A hand-thrown latch hooks a die and pulls it onto the cart. Please design the pin that it swings on, 24 a year.

From the pivot's mid-plane outward on either side: a blade, 10 mm to its face, holds a bronze bush of 20 mm bore, whose flange ends at 12. Then comes the latch's cheek, from 12.5 to 27.5, also bored 20. The pin should turn with the latch, in the bushes.

The pull is 4 kN in normal work and 7.5 kN when the pusher stalls, square to the pin. The latch swings through 100° a few times an hour, amid chips and oil mist. The pin must not creep out sideways, and a fitter should be able to take it out from either side.

Strength is no issue here; wear is. At 7.5 kN each shear plane carries 3.75 kN on 262 mm², the end's thread hole taken off, which makes 14 MPa. The bushes see 7,500 / (20 x 19) = 20 MPa, at slow speed with grit about. So the pin needs a hard, smooth surface: 42CrMo4, turned, hardened and ground to 19.95 mm.

It is a plain cylinder without a head, so it comes out either way. Both ends are tapped M8, 16 mm deep, for a screw and a large washer.

The length is 53.5 mm, against 55 mm over the cheeks. The pin thus ends 0.75 mm inside each face, and the washers bear on the cheeks, not on the pin. That holds it endways and makes it turn with the latch.

A chamfer of 0.8 mm at each end leads it through four bores without scraping the bronze.

The model, in build123d:

```python
"""Latch pin."""

import math
from build123d import *

HEAVY = 25
MEDIUM = 15
SIDES = (1, -1)
PIVOT_D = 20
LATCH_HALF = HEAVY / 2 + MEDIUM
PIVOT_PIN = PIVOT_D - 0.05


class Outline(BaseSketchObject):
    """A closed outline through corners (x, y) or (x, y, radius)."""

    def __init__(self, corners, mode=Mode.ADD):
        spots, edges, turns = [Vector(c[0], c[1]) for c in corners], [], []
        for k, (corner, here) in enumerate(zip(corners, spots)):
            back, on = (spots[k - 1] - here).normalized(), (spots[(k + 1) % len(spots)] - here).normalized()
            radius, half = corner[2] if len(corner) > 2 else 0, math.radians(back.get_angle(on)) / 2
            reach = radius / math.tan(half)
            turns.append((here + back * reach, here + (back + on).normalized() * (radius / math.sin(half) - radius), here + on * reach))
        for (start, middle, end), following in zip(turns, turns[1:] + turns[:1]):
            if (end - start).length > 1e-6:
                edges.append(Edge.make_three_point_arc(start, middle, end))
            if (following[0] - end).length > 1e-6:
                edges.append(Edge.make_line(end, following[0]))
        face = Face(Wire(edges))
        super().__init__(face if face.normal_at().Z > 0 else -face, mode=mode)


def blind_holes(diameter, depth, places):
    with Locations(*places):
        Cylinder(diameter / 2, depth, align=(Align.CENTER, Align.CENTER, Align.MAX), mode=Mode.SUBTRACT)


def turned(profile, mode=Mode.ADD):
    """Revolves corners (diameter, z) or (diameter, z, radius) about z."""
    with BuildSketch(Plane.XZ) as section:
        Outline([(c[0] / 2, *c[1:]) for c in profile])
    revolve(section.sketch, Axis.Z, mode=mode)


def aimed(point, way):
    return Location(Plane(point, (0, 1, 0) if way[0] else (1, 0, 0), way))


half = LATCH_HALF - 0.75
with BuildPart() as part:
    turned([(0, -half), (PIVOT_PIN - 1.6, -half), (PIVOT_PIN, -half + 0.8), (PIVOT_PIN, half - 0.8), (PIVOT_PIN - 1.6, half), (0, half)])
    blind_holes(8, 16, [aimed((0, 0, s * half), (0, 0, s)) for s in SIDES])

result = part.part
```
